Two arches of aluminium tube stand over the duct of a paint hood and need tying together at the top, once on each side of the duct. Design the tie.

The arch tubes are 22.2 mm outside. At the top they run level and parallel, 97 mm either side of the duct's upright axis. Your part joins them at right angles, in the plane of their axes, with its own centre line 86 mm from the duct's axis. It is welded at both ends.

The duct is 152 mm across and passes between the two ties. A wider hose clamp sits on it, starting 12 mm above the plane of the arch axes. People will grab the tie when they handle the hood: allow 300 N at its middle. Outdoor use, 24 a year.

Space decides the diameter. From the centre line there are 86 − 76 = 10 mm to the duct and 12 mm up to the clamp. A 22.2 mm tube like the arches, with its radius of 11.1 mm, would hit the duct. A 15.9 mm tube leaves 2 mm at the duct and 4 mm under the clamp.

It is aluminium 6061-T6 tube with a 2.3 mm wall, sawn and notched. Even if the welds held no bending, 300 N at the middle would give 300 × 194 / 4 = 14.6 N·m, and over 293 mm³ that is 50 MPa.

Both ends are notched to the arch tubes' radius, so the weld has an even, closed joint all round. The notches are 3.3 mm deep, and the bar measures 178 mm from tip to tip.

The two welds seal the bar, and without a vent the air heated inside it would blow out through the last of the bead. So a 3 mm vent hole goes through the wall on its underside, 40 mm from one tip. That is beyond the 25 mm or so that the weld softens. The 300 N give 25 MPa there and about three times as much at the hole's edge, 74 MPa, while 6061-T6 yields at 240 MPa. When the hood paints a wall, the bar stands on end, and rain would collect below an open hole. So the hole is closed with sealant once the welds are cold.

The model, in FreeCAD:

```python
"""Crossbar. The origin is on one arch tube's axis, z runs along the bar to the other's, and x points up."""

import FreeCAD as App
import Part
from FreeCAD import Vector

TUBE_D = 22.225
TUBE_WALL = 2.3
CROWN = (132, 97, 475)
CROSSBAR_D = 15.875
VENT_D, VENT_Z = 3, 48  # lets hot air out during welding; closed with sealant once the welds are cold

NOTCH = 5  # before it is notched, the tube ends this far short of each arch tube's axis


def notched_tube(d, span):
    """Along z, between two tubes that run along y."""
    tube = Part.makeCylinder(d / 2, span - 2 * NOTCH, Vector(0, 0, NOTCH))
    tube = tube.cut(Part.makeCylinder(d / 2 - TUBE_WALL, span))
    for z in (0, span):
        tube = tube.cut(Part.makeCylinder(TUBE_D / 2, 2 * TUBE_D, Vector(0, -TUBE_D, z), Vector(0, 1, 0)))
    return tube


def make_crossbar():
    bar = notched_tube(CROSSBAR_D, 2 * CROWN[1])
    vent = Part.makeCylinder(VENT_D / 2, CROSSBAR_D, Vector(-CROSSBAR_D, 0, VENT_Z), Vector(1, 0, 0))
    return bar.cut(vent)  # through the lower wall only


result = make_crossbar()
Part.show(result)
```
